Background: a drone's arm is a thin aluminium tube, 25 mm across with a 1 mm wall, that folds about an upright post at its inner end. The post must not bear on the tube's wall; this part takes the load.

From the tube's inner end, measured along the tube:
- The post, 7.92 mm across, crosses the tube's axis at 13 mm, through 8.5 mm holes in the tube's wall.
- A rubber grommet, 15.8 mm across its lip, sits in one side of the tube at 22 mm. Motor leads leave through it and must stay free.
- Hub plates lie 15 mm above and below the axis. A slip washer, 16 mm across and 0.5 mm thick, goes on each face.
- The arm swings 45 degrees by hand. A wall stands 28.8 mm from the post's axis.
- In flight the arm's root presses down with 360 N.
- 480 a year, used outdoors in spray.

The block is a sleeve around the tube, milled from 6061-T6 and bonded on. Its 25.2 mm bore leaves 0.1 mm all round for the adhesive.

Height follows from the hub: 30 mm less two washers and 0.15 mm of play is 28.85 mm. That leaves 1.8 mm of metal above and below the tube, reamed 8 mm in line for the post. The long edges are chamfered 6 mm, which leaves an 18 mm flat for the 16 mm washer. The 360 N over the washer's 147 mm² is about 2.5 MPa.

The block is 30 mm wide and 24 mm long. Its inner corners swing 20 mm from the post, well clear of the wall at 28.8 mm. On the leads' side a notch 17 mm wide opens toward the outer end, so that the grommet's lip lies free.

CAD program (OpenSCAD, mm):

```openscad
/*
Root block. Bonded on the arm's inner end; z runs along the arm from the tube's inner end, and y along the post.

ARM_START, PIVOT_R and LEAD_EXIT_R count from the middle of the aircraft; the tube starts at ARM_START.
*/

$fn = 96;

BOND_GAP = 0.2;  // on the diameter of a glued tube, which is drawn to 0.1
LEAD_IN = 0.5;  // chamfer at the mouth of a bore
HUB_GAP = 30;
ARM_D = 25;
ARM_START = 32;
PIVOT_R = 45;
LEAD_EXIT_R = 54;
POST_D = 8;
SLIP_T = 0.5;
ROOT_LENGTH = 24;
ROOT_WIDTH = 30;
ROOT_CHAMFER = 6;
ROOT_PLAY = 0.15;
ROOT_NOTCH = 17;
ROOT_HEIGHT = HUB_GAP - 2 * SLIP_T - ROOT_PLAY;
eps = 0.01;

module face() {
    hull() {
        square([ROOT_WIDTH - 2 * ROOT_CHAMFER, ROOT_HEIGHT], center = true);
        square([ROOT_WIDTH, ROOT_HEIGHT - 2 * ROOT_CHAMFER], center = true);
    }
}

// bore for the tube, chamfered at both mouths
module bore() {
    r = (ARM_D + BOND_GAP) / 2;
    rotate_extrude()
        polygon([
            [0, -eps],
            [r + LEAD_IN + eps, -eps],
            [r, LEAD_IN],
            [r, ROOT_LENGTH - LEAD_IN],
            [r + LEAD_IN + eps, ROOT_LENGTH + eps],
            [0, ROOT_LENGTH + eps]
        ]);
}

difference() {
    linear_extrude(ROOT_LENGTH) face();
    bore();
    translate([0, 0, PIVOT_R - ARM_START])
        rotate([90, 0, 0])
            cylinder(d = POST_D, h = ROOT_HEIGHT + 2 * eps, center = true);
    translate([0, -ROOT_NOTCH / 2, LEAD_EXIT_R - ARM_START - ROOT_NOTCH / 2])
        cube([ROOT_WIDTH, ROOT_NOTCH, ROOT_LENGTH]);  // room for the leads' grommet
}
```
